Design a rib for the slewing head of a load manipulator. It carries an arm upright's foot into the bearing hub. Datum: the slewing axis and the underside of the head's table.

The hub is 220 mm across and reaches 372 mm below the table. The table extends 205 mm sideways from the axis, and the upright stands beyond it, from 205 to 230. The rib stands upright, square to the table, with its inner face 45 mm from the axis.

Its outer edge, 230 mm out, must also give a seat to whatever is fixed there: two cabinet rails that lie between 50 and 260 mm below the table, or a stop bar between 140 and 270.

At worst, with the arm straight out, about 100 kN comes down through the upright's foot. We build 120 of these a year, for indoor use.

This is a short bracket loaded at its tip, so depth at the hub does the work. The load acts 217 mm out and the hub's side is at 100, which leaves a lever of 117 mm. A plate 15 mm thick and 340 deep then bends with 100,000 x 117 / 289,000 = 40 MPa. That is low enough for welded S355, and the rib still ends 32 mm above the hub's lower end.

The top edge runs straight out to 230 mm, under both table and upright. The outer edge drops 285 mm, past the lowest seat at 270. From there the outline slopes in to 160 mm at the foot.

The straight inner edge touches the round hub at the rib's inner face and opens to 8 mm at the other, which leaves a groove for the weld. Everything is one flat outline, so it is laser-cut, welded in and painted.

CAD program (OpenSCAD, mm):

```openscad
// Head rib, drawn lying flat: x runs out from the slewing axis, y up from the
// table's underside, and z from the rib's inner face, 45 mm from the axis.

$fn = 96;

HUB_D = 220;
TABLE_Y = 205;
UPRIGHT_T = 25;
HEAD_Y = TABLE_Y + UPRIGHT_T;
HEAD_RIB_X = 45;
HEAD_RIB_T = 15;

module shaped_plate(thickness, corners) {
    linear_extrude(height = thickness)
        polygon(corners);
}

hub = sqrt(pow(HUB_D / 2, 2) - pow(HEAD_RIB_X, 2));

shaped_plate(HEAD_RIB_T, [
    [hub, 0],
    [hub, -340],
    [160, -340],
    [HEAD_Y, -285],
    [HEAD_Y, 0]
]);
```
